- Carries the chain sprocket on the outboard end of a field robot's wheel axle.
- Datum: outboard face of the axle bearing's inner ring, outboard positive, mm.
- Bearing: inner ring bore 35, outside 45.4. Its outer ring and seal stand still. A fixed collar of bore 65 reaches out to 3.5.
- Fixed screw heads on a 104 circle stand out to 8.4.
- Axle: 35, ends at 38, with a 10 x 8 key 36 long. A 46 mm washer and an M12 screw press this part against the inner ring.
- Sprocket: bore 55, 8.7 thick, middle at 26.7, six M8 threads on a 98 circle. It wears and must be replaceable alone.
- Torque 300 Nm, peak 400, both ways.
- Open to mud. 10 a year.

The key sets the material. At peak it carries 400 / 0.0175 = 22.9 kN, and on 36 mm of length and 3 mm of height that is about 210 MPa, reversing. Aluminium would have next to no margin, so the hub is C45, turned from bar, drilled and broached. Paint keeps off the rust.

The sprocket is screwed to the inboard side of an 8 mm flange, 125 mm across. That keeps the chain close to the bearing, and the screws are reached from outside. A 54.8 mm boss centres the sprocket and passes inside the fixed 65 mm collar with 5 mm to spare.

A nose 45 mm across and 2 mm long touches the bearing's inner ring only; the full boss would rub on the seal. The hub is 39 mm long, 1 mm past the axle's end, so the washer clamps the hub and not the axle.

The model, in build123d:

```python
"""Sprocket hub."""

from build123d import *

HOLE = {3: 3.4, 4: 4.5, 5: 5.5, 6: 6.6, 8: 9, 10: 11, 12: 13.5, 14: 15.5}  # clearance holes
EDGE = 0.5  # lead-in on turned ends and bores
SIDE_WIDTH = 230
SIDE_T = 4
INSIDE = SIDE_WIDTH / 2 - SIDE_T
AXLE_BORE = 35
KEY = (36, 10, 8)
KEYWAY_TOP = 20.8
AXLE_BEARING_WIDTH = 27
AXLE_BEARING_U = INSIDE - AXLE_BEARING_WIDTH
CARRIER_U, CARRIER_END = AXLE_BEARING_U + AXLE_BEARING_WIDTH, 150
CARRIER_NOSE_D, CARRIER_NOSE = 45, 2  # it bears on the inner ring alone
CARRIER_D = 125
CARRIER_T = 8
CARRIER_BOSS_D = 54.8
CARRIER_CIRCLE = 98


def steps(*sections):
    """Half the section of a round piece, from (diameter, from z, to z) in rising order."""
    with BuildSketch(Plane.XZ) as section:
        Polygon((0, sections[0][1]), *[(d / 2, z) for d, *span in sections for z in span], (0, sections[-1][2]), align=None)
    return section.sketch


def rims(part, *spots):
    """The circular edges about z at these (diameter, z)."""
    return [e for e in part.edges().filter_by(GeomType.CIRCLE) if any(abs(2 * e.radius - d) < 0.005 and (e.arc_center - Vector(0, 0, z)).length < 0.005 for d, z in spots)]


def keyway(width, top):
    with BuildSketch() as slot:
        Rectangle(top, width, align=(Align.MIN, Align.CENTER))
    return slot.sketch


length = CARRIER_END - CARRIER_U
with BuildPart() as hub:
    revolve(steps((CARRIER_NOSE_D, 0, CARRIER_NOSE), (CARRIER_BOSS_D, CARRIER_NOSE, length - CARRIER_T), (CARRIER_D, length - CARRIER_T, length)), Axis.Z)
    Hole(AXLE_BORE / 2)
    chamfer(rims(hub, (CARRIER_NOSE_D, 0), (CARRIER_BOSS_D, CARRIER_NOSE), (CARRIER_D, length - CARRIER_T), (CARRIER_D, length), (AXLE_BORE, 0), (AXLE_BORE, length)), EDGE)
    with PolarLocations(CARRIER_CIRCLE / 2, 6):
        Hole(HOLE[8] / 2)
    extrude(keyway(KEY[1], KEYWAY_TOP), length, mode=Mode.SUBTRACT)

result = hub.part
```
